A sliding pin holds up a drone's cargo strap until a servo draws it out. Measure inward from the latch block's outer face.

The block has a 5 mm bore, 24.1 mm long, crossed by a slot from 15.5 to 19.7 mm. In the slot hangs the strap's ring, 1.9 mm thick with a 5.3 mm hole. Shut, the pin must be supported on both sides of the ring; open, it must be clear of the slot.

The servo's crank carries an upright 3 mm peg on a 10 mm radius. The peg stands 6.7 mm outside the block when shut, moves 8.45 mm further out, and wanders 0.5 mm to either side of the bore's line on the way. The top of the crank arm is 5.5 mm below that line.

The ring pulls across the pin with up to 120 N. The servo can pull with up to 353 N at stall, at the ends of its swing. Grit and rain get in, and nobody oils it. One per craft, 600 a year.

Wet, gritty and dry running rules out plain steel, so the pin is stainless 303, turned and parted from bar.

The shank is 4.94 mm, a free fit in the bore, and 23.6 mm long. Shut, it reaches through the ring into the far side of the block. Drawn back 8.45 mm, its tip is at 15.15 mm, 0.35 mm clear of the slot. A 1.2 mm chamfer helps it find the ring on the way back.

A 9 mm head stops against the block, which sets the shut position, and clears the crank arm by 1 mm. A slot is milled across it for the peg: 3.1 mm along the pin, so there is little lost motion, and 4.6 mm across, so the peg can wander without pushing the pin sideways.

Held on both sides, the shank bends under 120 N at only about 11 MPa. At stall the metal beside the slot sees 353 N / 24 mm² = 15 MPa.

CAD program (CadQuery, mm):

```python
"""Release pin. Its tip lies on z = 0; the crank pin runs in the slot across its head."""

import math
import cadquery as cq

SERVO_AT = (7.5, -163.5)
CRANK = 10
CRANK_SWING = 25
PIN_D = 5
PIN_TIP = -129
PIN_HEAD = 9
PIN_LENGTH = 35
PIN_SLOT = (4.6, 3.1)
PIN_SLOT_R = 1.3
PIN_PLAY = 0.06
PIN_POINT = 1.2
LATCH_Y = (-152.6, -128.5)


def sin(angle):
    return math.sin(math.radians(angle))


def cos(angle):
    return math.cos(math.radians(angle))


CRANK_AT = (SERVO_AT[0] - CRANK * cos(CRANK_SWING), SERVO_AT[1] + CRANK * sin(CRANK_SWING))
PIN_SHANK, PIN_SLOT_AT = PIN_TIP - LATCH_Y[0], PIN_TIP - CRANK_AT[1]

r = (PIN_D - PIN_PLAY) / 2
pin = (
    cq.Workplane("XZ")
    .polyline([
        (0, 0),
        (r - PIN_POINT, 0),
        (r, -PIN_POINT),
        (r, -PIN_SHANK),
        (PIN_HEAD / 2, -PIN_SHANK),
        (PIN_HEAD / 2, -PIN_LENGTH),
        (0, -PIN_LENGTH),
    ])
    .close()
    .revolve(360, (0, 0, 0), (0, 1, 0))
)
slot = (
    cq.Workplane("XY")
    .box(PIN_SLOT[0], 2 * PIN_HEAD, PIN_SLOT[1])
    .edges("|Y")
    .fillet(PIN_SLOT_R)
    .translate((0, 0, -PIN_SLOT_AT))
)

result = pin.cut(slot)
```
